This cover shuts in the circuit board at the back of a robot joint and steadies the end of a slowly turning cable tube; 1,000 are made a year, for indoor use with no load but plugging and knocks. Measured backwards from the ends of four posts, which have M2 threads at radius 26.8 mm, ±38° and ±142°, the board reaches 1.6 mm, the small parts and leads behind it 5.9, the tube's open end lies at 6.9, its 15 × 21 × 4 bearing spans 2.0 to 6.0, and two power sockets 13.6 mm wide reach 6.9: one opens towards −Y at x 1.6, its mouth 24.8 from the axis, the other towards +Y at x 0, its mouth at 28.0. A serial socket 7 mm wide sits beside the first at x −9, a status lamp must show towards −Y just ahead of the posts' ends, and the plate in front has a 58.05 mm spigot with a 61.2 mm shoulder 3.8 ahead; stay within 70 mm diameter and 10 mm behind the posts.

I turn a dish from 6061-T6, then mill the board's room and the ports. The wall is 1.5 mm and the floor 1.2 mm.

The tail bearing is pressed into a 24 mm boss and centres the cover, so the rim gets 0.15 mm of play on the plate's spigot. Four 6 mm bosses meet the posts. The rim stops 0.1 mm short of the shoulder, so the screws clamp on the posts alone.

The power sockets reach to 6.9 mm and the cover's back lies at 7.2 mm, so they sit in openings through the floor. On the −Y side the cover is cut back to a flat 25 mm from the axis, which brings the socket mouths to the surface. Its window is open towards the board, or the cover could not slide on over the soldered sockets. On the +Y side a 16 mm wide recess makes room for the plug's hood. A slot of 10.7 × 1.9 mm shows the lamp.

The part in FreeCAD (millimetres):

```python
"""Rear cover. z = 0 is its back face, and z rises towards the posts, which end at z = 7.2."""

import math
import FreeCAD as App
import Part
from FreeCAD import Vector

COVER_D, COVER_H = 61.2, 11
EDGE, LEAD = 0.2, 0.3  # a broken edge; the lead-in of a seat or spigot
PRESS = 0.015
M2_CLEAR = 2.2
M2_BORE = 4.2
TAIL_BEARING = (15, 21, 4)
Z_TAIL_BEARING = 1.2
FLAT_Y, FLAT_H = 25, 5.8
PORT_X = (-13.2, 8.8)  # the window of the two front sockets
SLOT_L, SLOT_W, SLOT_Z = 10.7, 1.9, 7.75
WALL, FLOOR, SEAM = 1.5, 1.2, 0.1
COVER_BORE = COVER_D - 2 * WALL
PORT_Y, POCKET_R, CUTOUT_R, CUTOUT_GAP = 26.2, 2.2, 1.5, 0.3
HOOD_W, HOOD_Y = 16, 26.5  # room for the rear plug's hood
COVER_BOSS_D, COVER_BORE_H, TAIL_BOSS_D, TAIL_LIP_D, TAIL_HOLE = 6, 2.6, 24, 19, 15.6
COVER_SCREW_R, COVER_SCREW_ANGLES = 26.8, [38, 142, 218, 322]
Z_BOARD = 5.6
BOARD_T = 1.6
Z_POST = Z_BOARD + BOARD_T
POWER = (13.6, 12.5, 5.3)  # XT30(2+2) socket: width, length, height
POWER_AT = [(1.6, -18.55, 0), (0, 21.75, 180)]  # x, y, turn


def polar(r, angles):
    return [Vector(r * math.cos(math.radians(a)), r * math.sin(math.radians(a)), 0) for a in angles]


def corners(profile):
    """The points (r, 0, z) of a turned profile, whose rows are (diameter, z) or (diameter, z, chamfer)."""
    points, out = [Vector(row[0] / 2, 0, row[1]) for row in profile], []
    for k, (row, p) in enumerate(zip(profile, points)):
        beside = (points[k - 1], points[(k + 1) % len(points)])
        out.append([p + (q - p).normalize() * row[2] for q in beside] if len(row) > 2 else [p])
    return out


def section(profile):
    points = [p for corner in corners(profile) for p in corner]
    return Part.Face(Part.makePolygon(points + points[:1]))


def pocket():
    """The room in the cover, between its wall, its flat and its four bosses."""
    wall, boss = COVER_BORE / 2, COVER_BOSS_D / 2
    r = wall - POCKET_R  # the centres of the corner arcs lie on this radius
    turn = math.degrees(math.acos(
        (r**2 + COVER_SCREW_R**2 - (boss + POCKET_R)**2) / (2 * r * COVER_SCREW_R)))
    flat = math.degrees(math.asin((FLAT_Y - WALL - POCKET_R) / r))
    edges = []

    def round_corner(centre, side):
        """An arc from the wall to the side in that direction; returns its end there."""
        out = Vector(centre).normalize()
        end = centre + side * POCKET_R
        middle = centre + (out + side).normalize() * POCKET_R
        edges.append(Part.Arc(centre + out * POCKET_R, middle, end).toShape())
        return end

    # the bosses
    for a, b in zip(COVER_SCREW_ANGLES, polar(COVER_SCREW_R, COVER_SCREW_ANGLES)):
        start, end = [round_corner(c, (b - c).normalize()) for c in polar(r, [a - turn, a + turn])]
        edges.append(Part.Arc(start, polar(COVER_SCREW_R - boss, [a])[0], end).toShape())

    # the flat
    start, end = [round_corner(c, Vector(0, -1, 0)) for c in polar(r, [180 + flat, 360 - flat])]
    edges.append(Part.LineSegment(start, end).toShape())

    # the wall
    a, b, c, d = COVER_SCREW_ANGLES
    for start, end in [(a + turn, b - turn), (b + turn, c - turn), (c + turn, 180 + flat),
                       (360 - flat, d - turn), (d + turn, 360 + a - turn)]:
        edges.append(Part.Arc(*polar(wall, [start, (start + end) / 2, end])).toShape())

    return Part.Face(Part.Wire(Part.sortEdges(edges)[0]))


def rounded_box(width, length, height, corner):
    """A box with rounded upright edges."""
    box = Part.makeBox(width, length, height, corner)
    return box.makeFillet(CUTOUT_R, [e for e in box.Edges if e.BoundBox.ZLength > height / 2])


TAIL_TOP, COVER_TOP = Z_TAIL_BEARING + TAIL_BEARING[2], COVER_H - SEAM
DISH_D = 2 * (FLAT_Y - WALL) - 1  # turned out before the pocket is milled
COVER = {
    "rim low": (COVER_D, 0, LEAD), "rim top": (COVER_D, COVER_TOP, 0.1),
    "mouth": (COVER_BORE, COVER_TOP, LEAD), "bosses": (COVER_BORE, Z_POST),
    "dish": (DISH_D, Z_POST), "dish floor": (DISH_D, TAIL_TOP),
    "seat mouth": (TAIL_BEARING[1] - PRESS, TAIL_TOP, LEAD), "seat floor": (TAIL_BEARING[1] - PRESS, Z_TAIL_BEARING),
    "lip": (TAIL_LIP_D, Z_TAIL_BEARING), "lip floor": (TAIL_LIP_D, Z_TAIL_BEARING - 0.4),
    "hole top": (TAIL_HOLE, Z_TAIL_BEARING - 0.4), "hole low": (TAIL_HOLE, 0, EDGE)}
CUTOUT_W, CUTOUT_BACK = POWER[0] + 2 * CUTOUT_GAP, POWER[1] / 2 + CUTOUT_GAP
SLOT_Y = PORT_Y - 0.5  # how far in the lamp's slot is cut

cover = section([*COVER.values()]).revolve(Vector(0, 0, 0), Vector(0, 0, 1), 360)

# room for the board
room = pocket().extrude(Vector(0, 0, Z_POST - FLOOR))
room = room.cut(Part.makeCylinder(TAIL_BOSS_D / 2, Z_POST - FLOOR))
cover = cover.cut(room.translated(Vector(0, 0, FLOOR))).removeSplitter()

# the flat
cover = cover.cut(Part.makeBox(COVER_D, COVER_D, FLAT_H, Vector(-COVER_D / 2, -FLAT_Y - COVER_D, 0))).removeSplitter()

# its window, open upward so that the cover slides over the sockets
cover = cover.cut(rounded_box(PORT_X[1] - PORT_X[0], 8, Z_POST - FLOOR, Vector(PORT_X[0], -PORT_Y, FLOOR))).removeSplitter()

# the power sockets lie in the floor
for x, y, turn in POWER_AT:
    cutout = rounded_box(CUTOUT_W, 2 * POWER[1], FLAT_H, Vector(-CUTOUT_W / 2, CUTOUT_BACK - 2 * POWER[1], 0))
    place = App.Placement(Vector(x, y, 0), App.Rotation(Vector(0, 0, 1), turn))
    cover = cover.cut(cutout.transformed(place.toMatrix())).removeSplitter()
cover = cover.cut(rounded_box(HOOD_W, POWER[1], FLAT_H, Vector(-HOOD_W / 2, HOOD_Y, 0))).removeSplitter()

# the status lamp shows through this slot
r, half = SLOT_W / 2, (SLOT_L - SLOT_W) / 2
low_left, low_right = Vector(-half, -SLOT_Y, SLOT_Z - r), Vector(half, -SLOT_Y, SLOT_Z - r)
top_left, top_right = Vector(-half, -SLOT_Y, SLOT_Z + r), Vector(half, -SLOT_Y, SLOT_Z + r)
slot = Part.Wire([
    Part.LineSegment(low_left, low_right).toShape(),
    Part.Arc(low_right, Vector(half + r, -SLOT_Y, SLOT_Z), top_right).toShape(),
    Part.LineSegment(top_right, top_left).toShape(),
    Part.Arc(top_left, Vector(-half - r, -SLOT_Y, SLOT_Z), low_left).toShape()])
cover = cover.cut(Part.Face(slot).extrude(Vector(0, -(COVER_D / 2 - FLAT_Y), 0))).removeSplitter()

# the screw holes, counterbored from the back face
for p in polar(COVER_SCREW_R, COVER_SCREW_ANGLES):
    hole = Part.makeCylinder(M2_CLEAR / 2, Z_POST + 1, p)
    cover = cover.cut(hole.fuse(Part.makeCylinder(M2_BORE / 2, COVER_BORE_H, p)))

result = cover.removeSplitter()
Part.show(result)
```
